Outer wall of a cabinet's closed compartment; it also carries the door.
- Datum: mid-height and mid-depth of the wall. Its edges finish at depths -285 (front) and +285.
- Door: two hinge plates at heights ±224, each held by two 4 x 20 wood screws 32 mm apart vertically, 37 mm behind the front edge. The plates are 2.5 mm thick. Each hinge pulls with up to 97 N.
- Floor and top, 607 mm apart: pins at depths 0 and ±224, gripped 24 mm into this wall, and 8 mm dowels at ±192 that need 19 mm.
- A 6 mm back panel reaches 15.5 mm past the inner face and takes screws at heights 0, ±128 and ±256.
- A shelf with 150 N lies on 5 mm pins at depths -248 and 200, in 32 mm steps.
- The outer face is in full view, in a heated room.
- Needed: 2,000 a year.

Since the outer face is in view, everything is bored from the inner face, the ends or the rebate, and no hole comes through. The wall is 25 mm plywood with black melamine, 568 × 607 mm before its edges are banded.

The hinge screws get 2.8 mm pilots, 19 mm deep. Through a 2.5 mm plate the screws hold in 17.5 mm of wood. The front row of shelf holes runs on the same line, 37 mm behind the front edge. It reaches only 96 mm above and below mid-height, so the shelf stays clear of the hinges.

Six cam bores, 15 mm across and 17.5 mm deep, sit 24 mm from the ends. They meet 8 mm holes drilled into the end faces.

At the rear a 16 × 6 mm rebate takes the back panel and hides its edge behind a 9 mm lip. Five 2 mm pilots in it take the screws.

CAD program (OpenSCAD, mm):

```openscad
// Right side, lying flat with its inner face up at z = 0; x is the brief's depth and y runs along the height.

$fn = 96;

BOARD = 25;
BAY_H = 607;
DEPTH = 570;
BAND = 1;
SYSTEM = 32;
CAM_PLACES = [-7 * SYSTEM, 0, 7 * SYSTEM];
CAM_SET = 24;
DOWEL_PLACES = [-6 * SYSTEM, 6 * SYSTEM];
CAM_BORE = 15;
CAM_DEPTH = 17.5;
DOWEL_D = 8;
EDGE_DEPTH = 19;  // blind holes in edges
BACK_T = 6;
REBATE = 16;
BACK_PILOT = 2;
BACK_PILOT_DEPTH = 20;
BACK_SCREW_SET = 9;
BACK_SCREW_RISES = [for (n = [-2 : 2]) n * 4 * SYSTEM];
SHELF_Y = -24;
SHELF_HOLES = 7;
PEG_D = 5;
PEG_L = 20;
PEG_SPAN = 14 * SYSTEM;
HINGE_RISES = [-7 * SYSTEM, 7 * SYSTEM];
MOUNT_SET = 37;
HINGE_PILOT = 2.8;
MOUNT_PILOT_DEPTH = 19;
CUT_D = DEPTH - 2 * BAND;
REBATE_Y = CUT_D / 2 - BACK_T;
eps = 0.01;

// Cutter for a blind hole going down from z = 0.
module bore(diameter, depth) {
    translate([0, 0, -depth])
        cylinder(d = diameter, h = depth + eps);
}

// A board below z = 0 with cam bores in its face and pin and dowel holes in both ends.
module cam_board(width, length, cams, dowels) {
    difference() {
        translate([-width / 2, -length / 2, -BOARD])
            cube([width, length, BOARD]);
        for (end = [-1, 1]) {
            for (x = cams)
                translate([x, end * (length / 2 - CAM_SET), 0])
                    bore(CAM_BORE, CAM_DEPTH);
            for (x = concat(cams, dowels))
                translate([x, end * length / 2, -BOARD / 2])
                    rotate([-end * 90, 0, 0])
                        bore(DOWEL_D, EDGE_DEPTH);
        }
    }
}

// An upright with the rebate and pilots for the back, and two rows of shelf pin holes.
module compartment_wall() {
    difference() {
        cam_board(CUT_D, BAY_H, CAM_PLACES, DOWEL_PLACES);
        translate([REBATE_Y, -BAY_H / 2 - eps, -REBATE])
            cube([BACK_T + eps, BAY_H + 2 * eps, REBATE + eps]);
        for (y = BACK_SCREW_RISES)
            translate([REBATE_Y, y, -BACK_SCREW_SET])
                rotate([0, 90, 0])
                    bore(BACK_PILOT, BACK_PILOT_DEPTH);
        for (side = [-1, 1], n = [0 : SHELF_HOLES - 1])
            translate([SHELF_Y + side * PEG_SPAN / 2, (n - (SHELF_HOLES - 1) / 2) * SYSTEM, 0])
                bore(PEG_D, PEG_L / 2);
    }
}

difference() {
    compartment_wall();
    for (rise = HINGE_RISES, y = [-SYSTEM / 2, SYSTEM / 2])
        translate([MOUNT_SET - DEPTH / 2, rise + y, 0])
            bore(HINGE_PILOT, MOUNT_PILOT_DEPTH);
}
```
